The part separates the gas in a pressure regulator from the spring that sets it, and balances one against the other. Heights are from the body's clamping land.

- Land: 40.0 to 40.8 mm in diameter. A flat steel ring presses down on it; the ring's bore is 39.4 mm, and its skirt, 44.2 mm inside, centres this part.
- Pressure plate above: flat foot of 26 mm. Outside 28 mm there is 1.5 mm of free height.
- Stroke: the middle sinks 0.4 mm from the land's level, against as little resistance as possible.
- Gas below: 0 to 7 bar, 10 bar in a fault.
- A 20 bar change of supply alters the valve's thrust by 46 N. This may shift the outlet by 0.8 bar at most.
- Outward helium leakage of the regulator under 1e-4 mbar l/s, without a soft seal here. No rust, no plating.
- 1,500 are needed yearly.

The permitted shift sets the size. With the foil free between plate and land, the gas works on a diameter of about 33 mm, 855 mm². The shift is then 46 / 855 = 0.054 MPa, or 0.54 bar.

A flat foil would have to stretch. Sinking 0.4 mm over a ring 6.4 mm wide lengthens it by 0.4² / (2 × 6.4²) = 0.2 %, about 400 MPa at each stroke. One convolution, 6.4 mm wide and 0.7 mm high, lets the foil bend instead. It bulges upwards, away from the gas, so pressure keeps it in tension: 1.0 MPa × 7.7 mm / 0.1 mm = 77 MPa. Its feet are rounded to 1.4 mm.

The blank is half-hard foil of alloy 625, 0.1 mm thick, pressed between matched tools. It doesn't rust and needs no plating. The flat middle lies under the plate's foot. The flat rim, out to 44 mm, lies on the land and is centred by the skirt.

CAD program (CadQuery, mm):

```python
"""Regulator diaphragm."""

import cadquery as cq

FOIL_D, FOIL_T, WAVE_R, WAVE_W, WAVE_H, WAVE_FILLET = 44, 0.1, 16.4, 6.4, 0.7, 1.4

inner, outer = WAVE_R - WAVE_W / 2, WAVE_R + WAVE_W / 2

outline = (
    cq.Workplane("XY")
    .moveTo(0, 0)
    .lineTo(inner, 0)
    .threePointArc((WAVE_R, WAVE_H), (outer, 0))
    .lineTo(FOIL_D / 2, 0)
    .lineTo(FOIL_D / 2, FOIL_T)
    .lineTo(outer, FOIL_T)
    .threePointArc((WAVE_R, FOIL_T + WAVE_H), (inner, FOIL_T))
    .lineTo(0, FOIL_T)
    .close()
)

section = (
    cq.Sketch()
    .face(outline.val())
    .vertices(cq.selectors.BoxSelector((inner - 0.1, -1, -1), (outer + 0.1, 1, 1)))
    .fillet(WAVE_FILLET)
    .reset()
)

result = cq.Workplane("XZ").placeSketch(section).revolve(360, (0, 0, 0), (0, 1, 0))
```
